A robot's cable bundle, Ø25, crosses two joints in free loops. Over each joint it needs an eye that leads it without gripping it.

The guide stands on a flat hub face, with the joint's axis as datum. Two M5 threads lie 4 mm to one side of the axis, 9 mm either way of the middle. On the smaller hub a ring of M10 screw heads, 10 high, stands on the same face and leaves 37 mm free round the axis. The eye's centre belongs on the axis, 66 above the face, and it leans 35° toward the side where the threads are. It holds a bought bush, slit along its length, that snaps into a Ø40 hole in 3 mm sheet. The bundle must go in sideways, since its plugs won't pass.

Expect 50 N from the cables in any direction, and dust and spray. Two sit on each robot, so 800 a year.

The bush wants 3 mm sheet, so the whole guide is one 3 mm strip of DC01, cut by laser and bent twice. There is nothing to weld.

The foot is 32 wide and lies under the eye. From it a leg rises 29 mm off the axis, by a 90° bend, and a second bend of 55° brings the sheet back over the axis at the 35° lean. Both have an inside radius of 3. The leg's outer corners lie 36 mm from the axis, just inside the ring of screw heads. Because the screws stand under the Ø40 hole, a driver reaches them through the eye.

Round the hole the rim is 10 mm wide. Opposite the leg it is cut open by a 24 mm slot, through which the soft bundle is pressed in before the bush closes round it. The slot's corners are rounded.

Across the foot's screw holes 21 mm of width remain, a section modulus of 31.5 mm³. There 50 N × 66 mm gives 105 MPa, and this sheet yields at 140 or more. Paint keeps off rust.

The model, in FreeCAD:

```python
"""Hose guide."""

import math
import FreeCAD as App
import Part
from FreeCAD import Vector

X = Vector(1, 0, 0)
Y = Vector(0, 1, 0)
Z = Vector(0, 0, 1)
CLEAR = {2: 2.4, 3: 3.4, 4: 4.5, 5: 5.5, 6: 6.6, 8: 9, 10: 11, 12: 13.5}
GUIDE_HOLE = 40
GUIDE_SLOT = 24
GUIDE_Y = 66
GUIDE_TILT = 35
GUIDE_LEG, GUIDE_W, GUIDE_BOLTS = 29, 32, [(4, -9), (4, 9)]


def outline(points):
    """A face through corners (u, v), or (u, v, radius) where they are rounded."""
    corners = []
    for k, p in enumerate(points):
        here, before, after = (Vector(q[0], q[1], 0) for q in (p, points[k - 1], points[(k + 1) % len(points)]))
        if len(p) < 3 or not p[2]:
            corners.append([here])
            continue
        a, b = (before - here).normalize(), (after - here).normalize()
        half = a.getAngle(b) / 2
        reach = p[2] / math.tan(half)
        corners.append([here + a * reach, here + (a + b).normalize() * (p[2] / math.sin(half) - p[2]), here + b * reach])
    edges = []
    for corner, following in zip(corners, corners[1:] + corners[:1]):
        if len(corner) == 3:
            edges.append(Part.Arc(*corner).toShape())
        if (following[0] - corner[-1]).Length > 1e-6:
            edges.append(Part.LineSegment(corner[-1], following[0]).toShape())
    return Part.Face(Part.Wire(edges))


HARNESS_T = 3
HARNESS_BEND = 3
EYE_RIM_R = 30
GUIDE_TOE = -4
GUIDE_EYE = App.Placement(Vector(0, 0, GUIDE_Y), App.Rotation(Y, GUIDE_TILT))
GUIDE_REACH = GUIDE_LEG / math.cos(math.radians(GUIDE_TILT))
GUIDE_KNEE = GUIDE_EYE.multVec(X * GUIDE_REACH)
GUIDE_NECK = GUIDE_REACH - HARNESS_BEND * math.tan(math.radians(45 - GUIDE_TILT / 2))


def make_guide_eye():
    """A ring for the bush, with a slot by which the bundle is laid in."""
    t = HARNESS_T
    half = [(-EYE_RIM_R, EYE_RIM_R, EYE_RIM_R), (14, EYE_RIM_R, 15), (GUIDE_NECK - 3, GUIDE_W / 2, 0), (GUIDE_NECK, GUIDE_W / 2, 0)]
    eye = outline(half + [(x, -y, r) for x, y, r in half[::-1]]).extrude(Z * t)

    # hole and slot in one keyhole profile
    r, s = GUIDE_HOLE / 2, GUIDE_SLOT / 2
    mouth = -math.sqrt(r**2 - s**2)
    upper, lower = Vector(mouth, s, 0), Vector(mouth, -s, 0)
    arc = Part.Arc(upper, Vector(r, 0, 0), lower).toShape()
    sides = Part.makePolygon([lower, Vector(-2 * EYE_RIM_R, -s, 0), Vector(-2 * EYE_RIM_R, s, 0), upper])
    eye = eye.cut(Part.Face(Part.Wire([arc] + sides.Edges)).extrude(Z * t))

    # upright edges at both ends of the slot
    ends = [e for e in eye.Edges
            if e.CenterOfMass.x < 0
            and abs(abs(e.CenterOfMass.y) - s) < 0.01
            and abs(e.CenterOfMass.z - t / 2) < 0.01]
    return eye.makeFillet(2, ends)


def make_hose_guide():
    """It stands on a hub of the lower arm, and leads the bundle across the joint's axis without gripping it. Its screws are driven through the eye."""
    t, r = HARNESS_T, HARNESS_BEND
    under, over = (GUIDE_EYE.multVec(Vector(GUIDE_NECK - 2, 0, z)) for z in (0, t))
    section = [(GUIDE_TOE, 0), (GUIDE_TOE, t), (GUIDE_LEG, t, r), (GUIDE_LEG, GUIDE_KNEE.z, r), (under.x, under.z), (over.x, over.z),
               (GUIDE_LEG + t, GUIDE_KNEE.z + t * math.tan(math.radians(45 - GUIDE_TILT / 2)), r + t), (GUIDE_LEG + t, 0, r + t)]
    upright = App.Placement(Vector(0, GUIDE_W / 2, 0), App.Rotation(X, 90))
    guide = outline(section).extrude(Z * GUIDE_W).transformed(upright.toMatrix())
    for x, y in GUIDE_BOLTS:
        guide = guide.cut(Part.makeCylinder(CLEAR[5] / 2, 3 * t, Vector(x, y, -t)))
    eye = make_guide_eye().transformed(GUIDE_EYE.toMatrix())
    return guide.fuse(eye).removeSplitter()


result = make_hose_guide()
Part.show(result)
```
